Up to two corrugated cable sleeves, 38.7 mm outside, come down to the roof of an electric cabinet and must be led through it from the side, each with a 10 mm coaxial cable that mustn't be bent sharply. The roof is 2 mm sheet, painted, with two 56 mm holes; from the first, the second lies 310 mm outward and 25 mm to the side, clockwise seen from above, and the sleeves arrive level from headings of 36° and 188°, counted anticlockwise from the outward direction. The sleeves hang in loops that move and tug whenever a reactor's lid opens, they must pull out by hand before the cabinet is rolled away, and the entry is fitted from above in room air, without tools; 300 cabinets are built a year.

Each hole needs a hollow elbow with a snap fit, and the two elbows point different ways. A mould would need curved cores and slides, which 300 a year don't repay, so I print both as one piece in PA12 powder, which is tough enough for snap fingers. It is dyed black.

- **Bar:** a tugging sleeve would turn a single elbow in its round hole. A bar of 16 × 10 joins the two, so each keeps the other from turning.
- **Elbows:** the centre line bends at 65, because a taut cable lies against the inside of the bend. There its own middle bends at 65 − 19.75 + 5 = 50, the five diameters usual for a cable that is laid once. A centre line of 62, about six diameters, would leave it only 47. Walls are 3.
- **Collars:** 24 long with a bore of 39.5. Print and sleeve may each err by 0.3, so in a bore of just the sleeve's size, 38.7, one sleeve would jam, and the next slip out when the lid tugs. With 0.8 of play every sleeve goes in by hand. Eight slits 18 long from the collar's mouth let a releasable cable tie, put on near the mouth, close it on the sleeve. The tie opens by hand, and the sleeve pulls out.
- **Snap:** eight fingers, 1.6 thick, catch under the sheet with barbs of 0.6. They are rooted 10 above the roof, inside the boss, so 12.5 of length bends. Taken as flat strips they would strain by 1.5 × 1.6 × 0.6 / 12.5² = 0.9 %, but each is an arc 20 wide, whose inner edges lie 1.9 from its neutral axis instead of 0.8. That makes up to 3 × 1.9 × 0.6 / 12.5² = 2.2 %, which printed PA12 still stands for a few fittings. The barbs begin 2.5 below the boss, since paint adds about 0.15 to the sheet's 2 and the print may err by 0.3. At just the bare sheet's thickness they might stick in the hole and not catch.
- **Boss:** 64 across, it rests on the roof round the hole.

The part in build123d (millimetres):

```python
"""Sleeve entry. The roof's upper face is z = 0 and x points outward; the origin isn't at the first hole, which lies at (845, 15)."""

import math
from build123d import *

UP = (0, 0, 1)
CUT = Mode.SUBTRACT
SHEET = 2


def sin(angle):
    return math.sin(math.radians(angle))


def cos(angle):
    return math.cos(math.radians(angle))


def oblong(u0, u1, v0, v1, r=0):
    return [(u0, v0, r), (u1, v0, r), (u1, v1, r), (u0, v1, r)]


def centred(width, height, r=0, at=(0, 0)):
    return oblong(at[0] - width / 2, at[0] + width / 2, at[1] - height / 2, at[1] + height / 2, r)


STEP = 72
CONDUIT_D = 38.7
SLEEVE_WELLS, SLEEVE_WELL_D = [(845, 15), (1155, -10)], 56  # the first and the second hole; their sleeves' loops hang outward and inward and so keep apart
ENTRY_BOSS, ENTRY_H, ENTRY_BEND, ENTRY_COLLAR, ENTRY_WALL, ENTRY_BARB = 64, 13, 65, 24, 3, 0.6  # an elbow for each, bent as the coaxial cable allows
ENTRY_PLAY, ENTRY_SLIT, ENTRY_GAP = 0.8, 18, 0.5  # round the sleeve; the collar's slits; under the sheet, for its paint and the print's error
ENTRY_ELBOWS = [Pos(*well) * Rot(0, 0, angle) for well, angle in zip(SLEEVE_WELLS, (STEP / 2, 188))]


def outline(points):
    """A face from corners (u, v), or (u, v, radius) where the corner is round."""
    corners, runs = [Vector(*p[:2]) for p in points], []
    for k, point in enumerate(points):
        here = corners[k]
        back, ahead = (corners[k - 1] - here).normalized(), (corners[(k + 1) % len(points)] - here).normalized()
        radius, half = point[2] if len(point) > 2 else 0, back.get_angle(ahead) / 2
        reach = radius * cos(half) / sin(half)
        runs.append([here + back * reach, here + (back + ahead).normalized() * (radius / sin(half) - radius), here + ahead * reach] if radius else [here])
    edges = []
    for before, run in zip(runs[-1:] + runs, runs):
        if (run[0] - before[-1]).length > 1e-6:
            edges.append(Edge.make_line(before[-1], run[0]))
        if len(run) > 1:
            edges.append(Edge.make_three_point_arc(*run))
    return Face(Wire(edges))


def prism(points, start, end, plane=Plane.XY, mode=Mode.ADD):
    """Sketches the outline on the plane and extrudes it from start to end."""
    with BuildSketch(plane.offset(start), mode=Mode.PRIVATE) as sketch:
        add(outline(points))
    extrude(sketch.sketch, end - start, dir=plane.z_dir, mode=mode)


def turned(points, mode=Mode.ADD):
    """An outline of (radius, z), revolved about z."""
    with BuildSketch(Plane.XZ, mode=Mode.PRIVATE) as sketch:
        add(outline(points))
    revolve(sketch.sketch, Axis.Z, mode=mode)


def entry_elbow():
    """Eight sprung fingers snap it into the top, and the sleeve's end is pushed into its collar."""
    r, inner, boss, root, catch = SLEEVE_WELL_D / 2, (CONDUIT_D + ENTRY_PLAY) / 2, ENTRY_BOSS / 2, ENTRY_H - ENTRY_WALL, -SHEET - ENTRY_GAP
    with BuildPart() as elbow:
        turned([(inner, 0), (inner, ENTRY_H), (boss, ENTRY_H, 2), (boss, 0), (r + 1, 0), (r + 1, root), (r, root), (r, catch), (r + ENTRY_BARB, catch), (r - ENTRY_BARB, -8),
                (r - 1.6, -8), (r - 1.6, root), (inner + 4, root), (inner + 4, 0)])
        for k in range(8):
            prism(oblong(r - 3, r + 0.9, -1, 1), -8, root, Plane(Rot(0, 0, 45 * k)), CUT)
        with BuildLine(Plane.XZ):
            bend = JernArc((0, ENTRY_H), (0, 1), ENTRY_BEND, -90)
            PolarLine(bend @ 1, ENTRY_COLLAR, 0)
        with BuildSketch(Plane.XY.offset(ENTRY_H)):
            Circle(inner + ENTRY_WALL)
            Circle(inner, mode=CUT)
        sweep()
        mouth = Pos(ENTRY_BEND + ENTRY_COLLAR, 0, ENTRY_H + ENTRY_BEND) * Rot(0, -90, 0)
        for k in range(8):  # slits, so that a releasable cable tie closes the collar on the sleeve
            prism(oblong(inner - 1, inner + ENTRY_WALL + 1, -1, 1), -1, ENTRY_SLIT, Plane(mouth * Rot(0, 0, 45 * k)), CUT)
    return elbow.part


elbow, (left, right) = entry_elbow(), map(Vector, SLEEVE_WELLS)
with BuildPart() as entry:
    add([place * elbow for place in ENTRY_ELBOWS])
    prism(centred((right - left).length - ENTRY_BOSS + 4, 16), 0, ENTRY_H - ENTRY_WALL, Plane((left + right) / 2, x_dir=right - left, z_dir=UP))  # a bar keeps both from turning

result = entry.part
```
